The front end wall of our patrol robot carries cable seals and two operator controls need a panel in front of it. Please design that cover.

Datum: the wall's outer face, at a centre 240 mm above ground; x is to the right seen from the front.
- Four posts with M5 threads at (±80, ±56) end 50 mm in front of the wall.
- A stop button with a 16 mm barrel goes at (-126, 22), a lit push button with a 19 mm barrel at (-126, 58). They reach 28 and 30 mm behind the panel's face and are held by nuts from behind.
- Room: 344 mm wide between the hull's sides, from 90 below the centre to 88 above it, and up to 100 mm forward.

It sees sun, rain and hands pressing the buttons. The wall behind it does the sealing. 80 a year; tooling money is short.

At 80 a year, with little to spend on tools, a shallow shell for outdoors is a vacuum forming job. I use black ASA, which stands sunlight, over a raised tool, then trim it and rout the holes.

The face lies on the posts, so its inside is 50 mm from the wall. The sheet thins to about 3.15 mm, which puts the outside at 53.15. The deeper button then still has 23 mm behind it for its lead.

The shell is 342 × 170 mm at its base. All four sides draw in by 5° so that it leaves the tool, and the edges are rounded to 12 mm so that the sheet isn't stretched thin there. Slanted facets join the face to its left and right sides. The rim stops 0.5 mm short of the wall, so the screws pull the cover on to its posts and not against the paint.

The holes are 5.5 mm for the screws, 16.2 and 19.2 for the controls.

The model, in FreeCAD:

```python
"""Front cover."""

import math

import FreeCAD as App
import Part
from FreeCAD import Vector

HULL_X = 172
COVER_Z, COVER_H, COVER_POST, COVER_FACE, COVER_R, COVER_GAP = 240, 170, 50, 148, 12, 0.5
COVER_T = 3.15
COVER_DEEP = COVER_POST + COVER_T
COVER_POSTS = [(x, z) for x in (-80, 80) for z in (184, 296)]
BUTTON = (-126, 298)
FRONT_STOP = (-126, 262)
CLEAR = {3: 3.4, 4: 4.5, 5: 5.5, 6: 6.6, 8: 9}
UP = Vector(0, 0, 1)


def drill(shape, points, d):
    """Holes through the face of the cover."""
    tools = [Part.makeCylinder(d / 2, COVER_T + 2, p - UP * (COVER_T + 1), UP) for p in points]
    return shape.cut(tools)


def prism(points, way):
    """A closed outline, extruded along the way."""
    return Part.Face(Part.makePolygon(points + points[:1])).extrude(way)


def rounded(core, r):
    """The core grown by r, with every outer edge rounded to r."""
    grown = core.makeOffsetShape(r, 0.0001, inter=True, join=0)
    return Part.Solid(grown.Shells[0])


def cover_skins():
    """Outside and inside of an end cover, which opens toward z = 0 and has its face at z = COVER_DEEP."""
    draft, half = math.tan(math.radians(5)), HULL_X - 1
    low, high = -40 + COVER_R, COVER_DEEP - COVER_R

    # The core lies COVER_R behind every outer plane; these are its half sizes at z = 0
    side = half - COVER_R * math.hypot(1, draft)
    flank = COVER_H / 2 - COVER_R * math.hypot(1, draft)
    slope = COVER_FACE + 0.8 * COVER_DEEP - COVER_R * math.hypot(1, 0.8)
    bend = (slope - side) / (0.8 - draft)

    right = [(side - draft * low, low), (side - draft * bend, bend), (slope - 0.8 * high, high)]
    outline = right + [(-x, z) for x, z in reversed(right)]
    front = prism([Vector(x, -COVER_H / 2, z) for x, z in outline], Vector(0, COVER_H, 0))

    y_low, y_high = flank - draft * low, flank - draft * high
    outline = [(-y_low, low), (y_low, low), (y_high, high), (-y_high, high)]
    across = prism([Vector(-HULL_X, y, z) for y, z in outline], Vector(2 * HULL_X, 0, 0))

    core = front.common(across).Solids[0]
    return rounded(core, COVER_R), rounded(core, COVER_R - COVER_T)


def cover_holes(*panel):
    """Each size of hole in a cover's face, with its points."""
    return [(d, [Vector(x, z - COVER_Z, COVER_DEEP) for x, z in points]) for d, points in ((CLEAR[5], COVER_POSTS), *panel)]


FRONT_COVER_HOLES = cover_holes((16.2, [FRONT_STOP]), (19.2, [BUTTON]))


def cover(holes):
    outside, inside = cover_skins()
    shell = outside.cut(inside)
    below = Part.makeBox(400, 400, 100, Vector(-200, -200, COVER_GAP - 100))
    shell = shell.cut(below)
    for d, points in holes:
        shell = drill(shell, points, d)
    return shell


def make_front_cover():
    return cover(FRONT_COVER_HOLES)


result = make_front_cover()
Part.show(result)
```
